A rocking arm with a driven wheel turns on this pin under the base of an indoor delivery robot.

- Measure from the middle of the arm, along the pin. The arm is 18 mm wide, with a reamed 12.7 mm bore. The pin must turn with it. An M6 set screw comes up from below at the middle.
- On each side a polymer bush of 12.75 mm bore runs from 10.8 to 26.7 mm, in a fork whose outer faces lie at 26.8 mm.
- The pin goes in from the side and must come out for repair.
- Load: 170 N across the pin and a 25 N m couple in the same plane, which put up to 750 N on one bush.
- Motion: 13 degrees in all, often, without grease.
- Room: 30 mm inward, to the chassis, and 87 mm outward, to the base's shell. Splashes from mopped floors. 4,000 a year.

The bushes run dry, so the pin needs a smooth surface that doesn't rust. Ground 303 stainless bar, 12.7 mm across, has it as bought: lathe work is limited to the groove and the ends, and the running surfaces are left alone.

A groove in the middle, 11 mm across and 7 mm wide, takes the M6 screw. The screw stops the pin from turning or wandering, and any burr it raises lies below the surface, so the pin still slides out.

The groove is also the weakest place. 750 N at the bush's middle acts 15.3 mm from its edge: 11.5 N m, or about 88 MPa on 11 mm. That is well under the steel's yield.

The length is 55 mm, so the pin fills both bushes, but for the last 0.2 mm where its chamfers begin, and stands 0.7 mm out at each end. Both ends have 1 mm chamfers, which lead it through the bushes without cutting them. It is symmetrical and can go in either way round.

CAD program (CadQuery, mm):

```python
"""Rocker pin."""

import cadquery as cq

ROCKER_PIN = 12.7
ROCKER_GROOVE = (11, 7)

ROCKER_PIN_LONG = 55

r, root, groove, half = ROCKER_PIN / 2, ROCKER_GROOVE[0] / 2, ROCKER_GROOVE[1] / 2, ROCKER_PIN_LONG / 2
end = [(root, groove), (r, groove), (r, half - 1), (r - 1, half), (0, half)]

result = (
    cq.Workplane("XZ")
    .polyline([(x, -z) for x, z in reversed(end)] + end)
    .close()
    .revolve(360, (0, 0, 0), (0, 1, 0))
)
```
